- Carries the cam of a dial indexer and joins it to the gearhead. 45 rpm, both directions; 600 a year.
- Stations are from the cam's middle, + towards the gearhead.
- Cam: Ø42 bore from −38 to +38, key 12 × 8 × 50, clamped endwise by an M40 × 1.5 nut, 14 wide, on its − side.
- Two taper bearings, 30 × 55 × 17, with their cones' backs at ±55. Ø30 seals run between 87 and 95 on both sides.
- Gearhead: Ø25 keyed bore from +126.5, key 8 × 7 × 50.
- Free end: a Ø25 disc hub from −117 to −137, then a customer's hub with an 8 × 7 × 25 key, ending by −175.
- The cam is already in the housing when the shaft goes in, from the + side, through a Ø68 bore.
- Torque 57 N·m, 103 at peak. The cam adds 1.95 kN along the axis, acting 43 mm off it, and 0.9 kN across.

Because the shaft is pushed through the waiting cam, its diameters must climb from the free end: 25, 30, 36, 40, then 42 under the cam. A Ø50 collar on the drive side stops the cam, and the nut clamps it from the other.

The Ø25 drive end is the weak place. With its 4 mm keyway counted as a plain Ø21, 103 N·m gives 57 MPa. The 50 mm key has 42 mm of straight flank, 3 mm high in the hub, so it sees 65 MPa. Bending between the bearings reaches about 51 N·m, only 11 MPa at Ø36.

I use quenched and tempered 42CrMo4 bar, turned between centres. Keyways are milled and the seats ground, with small reliefs at the ground shoulders so the wheel clears the corner. The bearing cones get 0.02 mm of interference; the keyed seats are 0.01 under size so they slide. Both ends have M10 tapped centres.

CAD program (FreeCAD, mm):

```python
"""Input shaft."""

import math
import FreeCAD as App
import Part
from FreeCAD import Vector

M5 = 0.02  # over size: seat of a taper roller bearing's cone
H6 = 0.01  # under size: keyed seat
PITCH = {2.5: 0.45, 3: 0.5, 4: 0.7, 5: 0.8, 6: 1, 8: 1.25, 10: 1.5, 16: 1.5}  # ISO 261; M16 is fine
TAP_DRILL = {2.5: 2.05, 3: 2.5, 4: 3.3, 5: 4.2, 6: 5, 8: 6.8, 10: 8.5, 16: 14.5}
RELIEF_R, RELIEF_RAMP = 0.6, 15  # DIN 509 E at a ground shoulder: radius, and angle of the run-out
RELIEF = (2.5, 0.3, RELIEF_R)
CAM_BEARING = (30, 55, 17)  # ISO 355 32006
CAM_KEY = (12, 8, 50, 5, 3.3)
DRIVE_KEY = (8, 7, 50, 4, 3.3)
FREE_END_KEY = (8, 7, 25, 4, 3.3)
CAM_BORE = 42
CAM_HUB = 76
SHAFT_D, SHAFT_FREE_END = 25, -170
SHAFT_DRIVE_END, SHAFT_STEP, CONE_X, CONE_SHOULDER_D, CAM_COLLAR_X, CAM_COLLAR_D = 190, 100, 55, 36, 46, 50
CENTRE_THREAD, CENTRE_CONE = (10, 22), 14.9  # DIN 332 D in both ends of the shaft
NUT_THREAD = 40
NUT_RELIEF_D = 37.7
THREAD_RELIEF = 3


def half_section(*corners):
    """Outline of a turned piece: (diameter, station), with a third size for a chamfer or, if negative, a radius."""
    points = [Vector(c[0] / 2, 0, c[1]) for c in corners]
    edges, last = [], points[0]
    for i in range(1, len(points)):
        p = points[i]
        if len(corners[i]) == 3:
            size = corners[i][2]
            # sized corners are all square, so a radius is tangent at its own length from the corner
            u = (points[i - 1] - p).normalize() * abs(size)
            v = (points[(i + 1) % len(points)] - p).normalize() * abs(size)
            edges.append(Part.makeLine(last, p + u))
            if size > 0:
                edges.append(Part.makeLine(p + u, p + v))
            else:
                edges.append(Part.Arc(p + u, p + (u + v) * (1 - math.sqrt(0.5)), p + v).toShape())
            last = p + v
        else:
            edges.append(Part.makeLine(last, p))
            last = p
    edges.append(Part.makeLine(last, points[0]))
    return Part.Face(Part.Wire(edges))


def relief(d, shoulder, side):
    """Corners of the grinding relief of a seat that lies to this side of its shoulder."""
    width, depth, radius = RELIEF
    floor, flat = d - 2 * depth, width - depth / math.tan(math.radians(RELIEF_RAMP))
    return [(floor, shoulder, -radius), (floor, shoulder + side * flat), (d, shoulder + side * width)][::side]


def blind_hole(d, depth, drill, drill_depth):
    """A tapped or reamed hole down from z = 0, with its pilot hole and drill point."""
    section = half_section((0, 0), (d, 0), (d, -depth), (drill, -depth), (drill, -drill_depth), (0, -drill_depth - 0.18 * drill))
    return section.revolve(Vector(0, 0, 0), Vector(0, 0, 1), 360)


def centre_depth(cone):
    return cone / 2 / math.tan(math.radians(30))


def tapped_centre(body, places, screw, cone):
    """DIN 332 D."""
    d, depth = screw
    hole = blind_hole(d, depth, TAP_DRILL[d], depth + 2 * PITCH[d])
    height = centre_depth(cone)
    countersink = Part.makeCone(0, cone / 2, height, Vector(0, 0, -height))
    for place in places:
        body = body.cut(hole.transformed(place.toMatrix()))
        body = body.cut(countersink.transformed(place.toMatrix()))
    return body


def key_pocket(key, floor, middle):
    """A round-ended pocket along z, from its floor out along +x."""
    r = key[0] / 2
    low, high = middle - key[2] / 2 + r, middle + key[2] / 2 - r
    outline = Part.Wire([
        Part.makeLine(Vector(floor, r, low), Vector(floor, r, high)),
        Part.Arc(Vector(floor, r, high), Vector(floor, 0, high + r), Vector(floor, -r, high)).toShape(),
        Part.makeLine(Vector(floor, -r, high), Vector(floor, -r, low)),
        Part.Arc(Vector(floor, -r, low), Vector(floor, 0, low - r), Vector(floor, r, low)).toShape(),
    ])
    return Part.Face(outline).extrude(Vector(key[1], 0, 0))


def shaft_keyway(body, key, shaft_d, middle):
    return body.cut(key_pocket(key, shaft_d / 2 - key[3], middle))


DRIVE_KEY_X, FREE_END_KEY_X = SHAFT_DRIVE_END - 4 - DRIVE_KEY[2] / 2, SHAFT_FREE_END + 4 + FREE_END_KEY[2] / 2
NUT_THREAD_X = (2 - CONE_X, -CAM_HUB / 2)
SHAFT_ENDS = [
    App.Placement(Vector(0, 0, SHAFT_FREE_END), App.Rotation(Vector(1, 0, 0), 180)),
    App.Placement(Vector(0, 0, SHAFT_DRIVE_END), App.Rotation()),
]

journal, cam_seat, cam_end, end = CAM_BEARING[0] + M5, CAM_BORE - H6, CAM_HUB / 2, SHAFT_D - H6
shaft = half_section(
    (0, SHAFT_FREE_END), (end, SHAFT_FREE_END, 0.5), *relief(end, -SHAFT_STEP, -1), (journal, -SHAFT_STEP, 1.5),
    *relief(journal, -CONE_X, -1), (CONE_SHOULDER_D, -CONE_X), (CONE_SHOULDER_D, NUT_THREAD_X[0]), (NUT_THREAD, NUT_THREAD_X[0], 1),
    (NUT_THREAD, -cam_end), (NUT_RELIEF_D, -cam_end), (NUT_RELIEF_D, THREAD_RELIEF - cam_end), (cam_seat, THREAD_RELIEF - cam_end, 1),
    *relief(cam_seat, cam_end, -1), (CAM_COLLAR_D, cam_end), (CAM_COLLAR_D, CAM_COLLAR_X, 1), (CONE_SHOULDER_D, CAM_COLLAR_X, -2), (CONE_SHOULDER_D, CONE_X),
    *relief(journal, CONE_X, 1), (journal, SHAFT_STEP, 1.5), *relief(end, SHAFT_STEP, 1), (end, SHAFT_DRIVE_END, 1), (0, SHAFT_DRIVE_END),
).revolve(Vector(0, 0, 0), Vector(0, 0, 1), 360)
shaft = shaft_keyway(shaft, CAM_KEY, CAM_BORE, 0)
shaft = shaft_keyway(shaft, DRIVE_KEY, SHAFT_D, DRIVE_KEY_X)
shaft = shaft_keyway(shaft, FREE_END_KEY, SHAFT_D, FREE_END_KEY_X)
shaft = tapped_centre(shaft, SHAFT_ENDS, CENTRE_THREAD, CENTRE_CONE)

result = shaft
Part.show(result)
```
